A crane runway beam has a web 12 mm thick and 1,000 mm high between flanges 440 mm wide, and wheels of about 180 kN roll along its top. The web needs stiffening on its hall side every 3.2 m, and on one of the two runways the same piece also carries the conductor bars. Their hangers, 8 mm thick and loaded with about 14 kg each, lie flat against it and take one M12 x 20 bolt, 150 mm out from the web's middle and 245 mm below the upper flange. The hall is dry but dusty; 160 are needed a year.

The piece has to fill the space between the flanges and offer a face for the hanger, so it is a flat plate 1,000 mm high, laser-cut from 12 mm S355 and welded to web and flanges. It reaches to 200 mm from the web's middle, 20 mm short of the flange edge, which leaves a ledge for the weld.

Both corners at the web are cut off by 30 mm, so the plate clears the long seams between web and flanges.

The hanger's hole is tapped in the plate itself. A 20 mm bolt through 8 mm of hanger leaves 12 mm of thread, exactly the plate's thickness, and no nut is needed. All ribs have the hole, so both runways use one piece.

CAD program (FreeCAD, mm):

```python
"""Runway rib. x counts from the web's middle, y from a level 225 mm below the upper flange's underside."""

import FreeCAD as App
import Part
from FreeCAD import Vector

RAIL = (140, 70, 114, 14.5, 42, 11, 27)  # 43 kg/m, on the runway and on the girders
RAIL_Z = 385
RUNWAY_W, RUNWAY_FLANGE_T, RUNWAY_WEB_H, RUNWAY_WEB_T = 440, 20, 1000, 12
RUNWAY_RIB_T = 12
CONDUCTOR_Z = -20
HANGER_BOLT_X = 150


def plate(outline, thickness, *holes):
    """A plate about z = 0. Each hole pattern is (diameter, points)."""
    corners = [Vector(x, y, -thickness / 2) for x, y in outline]
    part = Part.Face(Part.makePolygon(corners + corners[:1])).extrude(Vector(0, 0, thickness))
    for d, points in holes:
        for x, y in points:
            part = part.cut(Part.makeCylinder(d / 2, thickness + 2, Vector(x, y, -thickness / 2 - 1)))
    return part


def runway_rib(thickness, *holes):
    top = RAIL_Z - RAIL[0] - RUNWAY_FLANGE_T
    root, low, edge, snipe = RUNWAY_WEB_T / 2, top - RUNWAY_WEB_H, RUNWAY_W / 2 - 20, 30
    return plate([(root + snipe, low), (edge, low), (edge, top), (root + snipe, top), (root, top - snipe), (root, low + snipe)], thickness, *holes)


result = runway_rib(RUNWAY_RIB_T, (12, [(HANGER_BOLT_X, CONDUCTOR_Z)]))
Part.show(result)
```
